The part closes the blind end of a 50 mm bore air cylinder and carries its position probe. Datum: the barrel's end face, positive to the rear.
- Mounting face at 29.5, with a 40 mm pilot 4 high.
- Four M8 tie rods on a 46.5 mm square; sleeve nuts 12.5 across, 25 long, just under the face, 8.7 kN each.
- The piston's hub, a ring 36 by 25 mm, stops against this cap at -8.5, with blows to 10 kN. Air must still get under it.
- G1/4 port on one side at 14.5.
- Probe: 12.7 mm tube, shoulder at 16.5, then a 6 mm tail 8 long with three 1 mm leads. It is locked and sealed here (O-ring 12 x 2.5).
- Connector on an adjacent side at 12.5: plate 24.8 square and 3 thick, M2.5 screws on a 20 mm square, O-ring 20 x 1.5.
- Barrel O-ring 45 x 2.5; 10 bar; 72 mm square channel; 3,000 a year.

Holes enter this cap from five directions, one of them slanted, so a casting would still need nearly all the machining. It is cut from 64.5 mm square 6061-T6 bar, turned at both ends, milled and anodised.

The spigot is 8.5 mm long, and its end face, without a buffer, is the piston's stop. A 6 mm drilling, 18 mm off centre, brings air from the port to that face. A slot 7 wide and 1 deep carries it on under the hub.

The probe sits in a 12.8 mm bore, 25 mm deep, with an 11 mm hole beyond for its tail. From there a 10 mm drilling slanted at 22° takes the leads up to an 18 mm pocket under the connector. The M5 hole for the probe's set screw starts in the pocket's floor, so the connector covers it.

The connector's plate nearly reaches the barrel's seat. Its recess is therefore open on that side, which avoids a sliver of wall.

CAD program (FreeCAD, mm):

```python
"""Rear cap."""

import math
import FreeCAD as App
import Part
from FreeCAD import Vector

BORE = 50
CAP_L = 29.5
CAP_SQUARE = 64.5
BOLT_SQUARE = 46.5  # ISO 15552 TG
BOLT = BOLT_SQUARE / 2
BOLTS = [(y * BOLT, z * BOLT) for y, z in ((1, 1), (-1, 1), (-1, -1), (1, -1))]
PILOT_D = 40 - 0.1  # ISO 15552 BA, 40 d11
DRILL_POINT = 118
LEAD = 0.5  # lead-in chamfer
EDGE = 0.3  # broken edge
SPIGOT_D = BORE - 0.1  # centres the barrel
CAP_GROOVE_AT, CAP_GROOVE_W, CAP_GROOVE_D = 2.3, 3.2, 45.9  # from the barrel's seat
NUT_HOLE_D = 12.8
NUT_HOLE_L, TIE_HOLE_D = 25.3, 8.2  # the nut lies 0.3 under the face, on a seat of 62 mm2 that bears 140 MPa
PORT_AT = 15  # ISO 15552 PL
PORT_D = 13.157
PORT_THREAD_L = 13
PORT_SINK_D = 14
PORT_DRILL_D, PORT_DRILL_L = 11.8, 16
PORT_SPOT_D, PORT_SPOT_L = 19, 1
REAR_SPIGOT_L = 8.5
BOSS_L = 4  # ISO 15552 VA
PROBE_BORE_D, PROBE_BORE_L, TAIL_HOLE_D, TAIL_HOLE_L = 12.8, 25, 11, 35
PROBE_GROOVE_AT, PROBE_GROOVE_W, PROBE_GROOVE_D = 2, 3.2, 16.8
AIR_HOLE_D, AIR_HOLE_Y = 6, -18  # from the port to the rear chamber
AIR_SLOT_W, AIR_SLOT_DEPTH, AIR_SLOT_Y = 7, 1, -12.5  # lets air under the piston's hub
SOCKET_X = CAP_L - 17
PLATE_SQUARE, PLATE_T, PLATE_GAP, PLATE_SCREW_SQUARE = 24.8, 3, 0.4, 20
PLATE_Z = CAP_SQUARE / 2 - PLATE_T
PLATE_R = (PLATE_SQUARE - PLATE_SCREW_SQUARE) / 2
PLATE_SCREWS = [(x * PLATE_SCREW_SQUARE / 2, y * PLATE_SCREW_SQUARE / 2) for x, y in ((1, 1), (-1, 1), (-1, -1), (1, -1))]
PLATE_SCREW = 2.5
PLATE_SCREW_PITCH = 0.45
PLATE_TAP_L = 6
PLATE_DRILL_L = 7.5
PLATE_GROOVE_ID, PLATE_GROOVE_OD, PLATE_GROOVE_DEPTH = 19.7, 23.5, 1.15
WIRE_POCKET_D, WIRE_POCKET_DEPTH = 18, 13
WIRE_HOLE_D, WIRE_HOLE_TILT, WIRE_HOLE_X, WIRE_HOLE_Z = 10, 22, 25.8, 2  # slanted drilling, placed by its lower end
SET_SCREW = 5
SET_SCREW_X = 10.3
SET_SINK_D = 6
SET_SINK_L = 4


def point_l(d):
    """Length of a twist drill's point."""
    return d / 2 / math.tan(math.radians(DRILL_POINT / 2))


def turned(points):
    """A solid turned about X from a half section of (x, radius) points."""
    section = [Vector(x, 0, -r) for x, r in points]
    face = Part.Face(Part.makePolygon(section + section[:1]))
    return face.revolve(Vector(0, 0, 0), Vector(1, 0, 0), 360)


def hole(at, along, steps):
    """A stepped hole from its mouth inward; steps are (depth, diameter)."""
    points = [(steps[0][0], 0), *((depth, d / 2) for depth, d in steps)]
    if steps[-1][1]:
        points.append((steps[-1][0], 0))
    tool = turned(points)
    tool.Placement = App.Placement(at, App.Rotation(Vector(1, 0, 0), along))
    return tool


def drilled(d, depth):
    """The steps at the bottom of a drilled hole."""
    return [(depth, d), (depth + point_l(d), 0)]


def groove(at, width, d_top, d_root):
    """Four points of a square groove in a half section; a negative width runs toward -X."""
    return [(at, d_top / 2), (at, d_root / 2), (at + width, d_root / 2), (at + width, d_top / 2)]


def spigot(seat, length, way):
    """Half section of a cap's spigot with its O-ring groove, from the barrel's seat to the end face."""
    return [(seat, SPIGOT_D / 2), *groove(seat + way * CAP_GROOVE_AT, way * CAP_GROOVE_W, SPIGOT_D, CAP_GROOVE_D),
            (seat + way * (length - LEAD), SPIGOT_D / 2), (seat + way * length, SPIGOT_D / 2 - LEAD)]


NUT_HOLE = [(0, NUT_HOLE_D + 2 * LEAD), (LEAD, NUT_HOLE_D), (NUT_HOLE_L, NUT_HOLE_D), (NUT_HOLE_L, TIE_HOLE_D),
            (CAP_L - LEAD, TIE_HOLE_D), (CAP_L, TIE_HOLE_D + 2 * LEAD)]
PORT = [(0, PORT_SPOT_D), (PORT_SPOT_L, PORT_SPOT_D), (PORT_SPOT_L, PORT_SINK_D), (PORT_SPOT_L + (PORT_SINK_D - PORT_D) / 2, PORT_D),
        (PORT_THREAD_L, PORT_D), (PORT_THREAD_L, PORT_DRILL_D), *drilled(PORT_DRILL_D, PORT_DRILL_L)]
BOSS = [(CAP_L, PILOT_D / 2), (CAP_L + BOSS_L - LEAD, PILOT_D / 2), (CAP_L + BOSS_L, PILOT_D / 2 - LEAD)]
WIRE_HOLE_UP = App.Rotation(Vector(0, 1, 0), -WIRE_HOLE_TILT).multVec(Vector(0, 0, 1))
WIRE_HOLE_END = Vector(WIRE_HOLE_X, 0, WIRE_HOLE_Z)

cap = Part.makeBox(CAP_L, CAP_SQUARE, CAP_SQUARE, Vector(0, -CAP_SQUARE / 2, -CAP_SQUARE / 2))
cap = cap.makeFillet(CAP_SQUARE / 2 - BOLT, [e for e in cap.Edges if e.BoundBox.XLength > 1])
cap = cap.makeChamfer(EDGE, [e for e in cap.Edges if e.BoundBox.XLength < 1])
cap = cap.fuse(turned([(-REAR_SPIGOT_L, 0), *spigot(0, REAR_SPIGOT_L, -1)[::-1], *BOSS, (CAP_L + BOSS_L, 0)])).removeSplitter()
for y, z in BOLTS:
    cap = cap.cut(hole(Vector(CAP_L, y, z), Vector(-1, 0, 0), NUT_HOLE))

# the probe's seat, with its O-ring groove and room for its tail
cap = cap.cut(hole(Vector(-REAR_SPIGOT_L, 0, 0), Vector(1, 0, 0), [
    (0, PROBE_BORE_D + 2 * LEAD), (LEAD, PROBE_BORE_D), (PROBE_GROOVE_AT, PROBE_BORE_D), (PROBE_GROOVE_AT, PROBE_GROOVE_D),
    (PROBE_GROOVE_AT + PROBE_GROOVE_W, PROBE_GROOVE_D), (PROBE_GROOVE_AT + PROBE_GROOVE_W, PROBE_BORE_D),
    (PROBE_BORE_L, PROBE_BORE_D), (PROBE_BORE_L, TAIL_HOLE_D), *drilled(TAIL_HOLE_D, TAIL_HOLE_L)]))

# air: port, drilling to the chamber, slot under the piston's hub
cap = cap.cut(hole(Vector(CAP_L - PORT_AT, -CAP_SQUARE / 2, 0), Vector(0, 1, 0), PORT))
cap = cap.cut(hole(Vector(-REAR_SPIGOT_L, AIR_HOLE_Y, 0), Vector(1, 0, 0),
                   [(0, AIR_HOLE_D), *drilled(AIR_HOLE_D, REAR_SPIGOT_L + CAP_L - PORT_AT)]))
r = AIR_SLOT_W / 2
p1 = Vector(-REAR_SPIGOT_L, AIR_HOLE_Y, -r)
p2 = Vector(-REAR_SPIGOT_L, AIR_SLOT_Y, -r)
p3 = Vector(-REAR_SPIGOT_L, AIR_SLOT_Y, r)
p4 = Vector(-REAR_SPIGOT_L, AIR_HOLE_Y, r)
slot = Part.Wire([
    Part.LineSegment(p1, p2).toShape(),
    Part.Arc(p2, Vector(-REAR_SPIGOT_L, AIR_SLOT_Y + r, 0), p3).toShape(),
    Part.LineSegment(p3, p4).toShape(),
    Part.Arc(p4, Vector(-REAR_SPIGOT_L, AIR_HOLE_Y - r, 0), p1).toShape(),
])
cap = cap.cut(Part.Face(slot).extrude(Vector(AIR_SLOT_DEPTH, 0, 0)))

# the connector's recess, open toward the barrel, and its O-ring groove
seat = Vector(SOCKET_X, 0, PLATE_Z)
recess_w = PLATE_SQUARE + 2 * PLATE_GAP
recess = Part.makeBox(2 * PLATE_SQUARE, recess_w, PLATE_T,
                      seat + Vector(PLATE_SQUARE / 2 + PLATE_GAP - 2 * PLATE_SQUARE, -recess_w / 2, 0))
recess = recess.makeFillet(PLATE_R + PLATE_GAP, [e for e in recess.Edges if e.BoundBox.ZLength > 1])
cap = cap.cut(recess)
groove_floor = seat - Vector(0, 0, PLATE_GROOVE_DEPTH)
ring = Part.makeCylinder(PLATE_GROOVE_OD / 2, PLATE_GROOVE_DEPTH, groove_floor)
ring = ring.cut(Part.makeCylinder(PLATE_GROOVE_ID / 2, PLATE_GROOVE_DEPTH, groove_floor))
cap = cap.cut(ring)
core = PLATE_SCREW - PLATE_SCREW_PITCH
for x, y in PLATE_SCREWS:
    cap = cap.cut(hole(Vector(SOCKET_X + x, y, PLATE_Z), Vector(0, 0, -1),
                       [(0, PLATE_SCREW), (PLATE_TAP_L, PLATE_SCREW), (PLATE_TAP_L, core), *drilled(core, PLATE_DRILL_L)]))

# the wires' pocket and slanted way, and the set screw that locks the probe
cap = cap.cut(hole(seat, Vector(0, 0, -1), [(0, WIRE_POCKET_D), (WIRE_POCKET_DEPTH, WIRE_POCKET_D)]))
cap = cap.cut(hole(WIRE_HOLE_END + WIRE_HOLE_UP * (CAP_SQUARE / 2), WIRE_HOLE_UP * -1,
                   [(0, WIRE_HOLE_D), *drilled(WIRE_HOLE_D, CAP_SQUARE / 2)]))
floor = PLATE_Z - WIRE_POCKET_DEPTH
cap = cap.cut(hole(Vector(SET_SCREW_X, 0, floor), Vector(0, 0, -1), [
    (0, SET_SINK_D), (SET_SINK_L, SET_SINK_D), (SET_SINK_L + point_l(SET_SINK_D - SET_SCREW), SET_SCREW), (floor, SET_SCREW)]))

result = cap.removeSplitter()
Part.show(result)
```
